Lasers and detectors of a flow cytometer, 400 a year, must keep their places to each other on a deck of 2 mm aluminium that flexes when the case is carried. From the capillary's axis, this common base has room from x -78 to 38 and y -240 to 95; the M4 nuts under the deck, up to 0.6 mm out of place, are at (29, -202), (-67, -202), (15, 72) and (-60, 72), and a cell with a 34 mm flange is withdrawn downward at the axis. On top stand a 450 g laser shedding 12 W, with M4 threads at x -44 and 10, y -196 and -114; a beam combiner with M3 threads at (0, -96) and (0, -58); a side detector with M3 threads at (-37, 0) and (-45, 0); and an optical block and a forward detector with 3.4 mm holes at (±12.5, ±35) and (±11, 48).

Stiffness and heat decide this part. At 10 mm it is (10 / 2)³ = 125 times as stiff in bending as the same width of deck, so a flexing case hardly moves the laser against the detectors. Aluminium 6061-T6 also spreads the laser's 12 W and passes it to the deck. The outline and all holes are milled, 112 x 307 mm overall.

The plate must lie flat on the deck. Screws that enter from below therefore sink into counterbores 4 mm deep for M3 and 4.5 for M4, deeper than their heads. The optical block and forward detector are screwed down from above, into M3 threads in the plate itself.

Holes to the deck are 5.3 mm for M4, which gives 0.65 mm each way for misplaced nuts. Those for the laser are only 4.3, because they place it. The two rear screws to the deck, at y -202, have 7 mm heads that must move with them. Counterbores of 8 mm would leave (8 - 7) / 2 = 0.5 mm each way, 0.1 less than the nuts may need, so these two are 9 mm, which leaves 1 mm. A 36 mm opening lets the cell's 34 mm flange through with 1 mm all round.

The model, in build123d:

```python
"""Optical plate."""

from build123d import *

CLEAR = {2.5: 2.9, 3: 3.4, 4: 4.5, 5: 5.5}
ROOMY = 5.3
CLOSE = 4.3
PLATE_T = 10
SEAT = 4
PLATE_SCREWS = [(29, -202), (-67, -202), (15, 72), (-60, 72)]
BLOCK_SCREWS = [(x, y) for x in (-12.5, 12.5) for y in (-35, 35)]
FORWARD_SCREWS, SIDE_SCREWS = [(-11, 48), (11, 48)], [(-37, 0), (-45, 0)]
COMBINER_SCREWS, LASER_SCREWS = [(0, -96), (0, -58)], [(x, y) for x in (-44, 10) for y in (-196, -114)]
CELL_WAY = 36
X = Vector(1, 0, 0)
Z = Vector(0, 0, 1)
BELOW = (Align.CENTER, Align.CENTER, Align.MAX)
CUT = Mode.SUBTRACT


def facing(way, *point):
    """A place whose z points that way; if that is level, its y points up."""
    return Plane(point, x_dir=X if abs(way.Z) == 1 else Z.cross(way), z_dir=way).location


def holes(points, d):
    """Round holes in the open sketch."""
    with Locations(points):
        Circle(d / 2, mode=CUT)


def bores(places, d, depth):
    """Holes in the open part, each down from a place on its surface."""
    with Locations(places):
        Cylinder(d / 2, depth, align=BELOW, mode=CUT)


with BuildPart() as plate:
    with BuildSketch() as outline:
        Polygon((-75, -222), (-69, -222), (-69, -210), (31, -210), (31, -222), (37, -222), (37, 85), (-75, 85), align=None)
        fillet(outline.vertices().group_by(Axis.Y)[1], 7)
        chamfer(outline.vertices().group_by(Axis.Y)[-1], 6)
        holes((0, 0), CELL_WAY)
        holes(PLATE_SCREWS, ROOMY)
        holes(LASER_SCREWS, CLOSE)
        holes(COMBINER_SCREWS + SIDE_SCREWS, CLEAR[3])
        holes(BLOCK_SCREWS + FORWARD_SCREWS, 3)
    extrude(amount=-PLATE_T)
    with BuildSketch():
        with Locations(PLATE_SCREWS[2:]):
            SlotOverall(24, 15)
    extrude(amount=-SEAT, mode=CUT)
    bores(PLATE_SCREWS[:2], 9, SEAT)  # room for the heads to follow misplaced nuts
    bores([facing(-Z, x, y, -PLATE_T) for x, y in LASER_SCREWS], 8, SEAT + 0.5)
    bores([facing(-Z, x, y, -PLATE_T) for x, y in COMBINER_SCREWS + SIDE_SCREWS], 6, SEAT)

result = plate.part
```
